A water heater's coil enters and leaves through the floor of its casing. This fitting ends the coil's tube, fixes it to the floor and takes the hose elbow below. Heights are from the floor's top face.

- Tube: mild steel, 21.3 outside, 15.5 bore, coming straight down and stopping at 10 mm up. The joint must be permanent and tight.
- Floor: 3 mm steel with a 22 mm hole. Below it come a 3 mm washer and a G1/2 locknut 8 mm high.
- Elbow: a G1/2 swivel nut that needs 11 mm of thread, and a 60° nose that seals in a cone up to 16.3 mm wide.
- Insulation round the fitting leaves a 38 mm hole.
- Water at 207 bar, proved at 310, up to about 130 °C; at least 6 mm clear bore.
- 3,000 a year.

At 310 bar I want the seal metal to metal and the tube welded, so the fitting is mild steel like the tube, turned from bar and left bare for welding.

Above the floor is a 28 mm shoulder, 20 high, which sits on the floor. Its top holds a socket 21.5 wide and 10 deep: the tube drops in and is welded round the rim. The wall there is 3.25 mm, so proof pressure gives 31 × 21.5 / 6.5 = 103 MPa.

Below, the G1/2 thread reaches down 28 mm. Floor, washer and locknut use 14, which leaves 14 for the elbow's 11. A 4 mm relief under the shoulder lets the threading tool run out, inside the floor and washer. The 60° seat is cut into the lower end, from 16.3 mm down to the 10 mm bore.

CAD program (OpenSCAD, mm):

```openscad
// Coil end.

$fn = 96;

G12 = [20.96, 1.814];
COIL_D = 21.3;
STUB_H = 20;
STUB_D = 28;
STUB_SOCKET = 10;
STUB_THREAD = 28;
STUB_BORE = 10;
STUB_ROOT = 1.3;
STUB_CHAMFER = 2;
STUB_SEAT = 16.3;
SOCKET_D = COIL_D + 0.2;
RELIEF = 4;

SEAT_DEPTH = (STUB_SEAT - STUB_BORE) * cos(30);

r = G12[0] / 2;
root = G12[0] / 2 - STUB_ROOT;
e = -STUB_THREAD;

rotate_extrude()
    polygon([
        [STUB_BORE / 2, e + SEAT_DEPTH],
        [STUB_SEAT / 2, e],
        [root, e],
        [r, e + STUB_ROOT],
        [r, -RELIEF],
        [root, -RELIEF],
        [root, 0],
        [STUB_D / 2, 0],
        [STUB_D / 2, STUB_H - STUB_CHAMFER],
        [STUB_D / 2 - STUB_CHAMFER, STUB_H],
        [SOCKET_D / 2, STUB_H],
        [SOCKET_D / 2, STUB_H - STUB_SOCKET],
        [STUB_BORE / 2, STUB_H - STUB_SOCKET],
    ]);
```
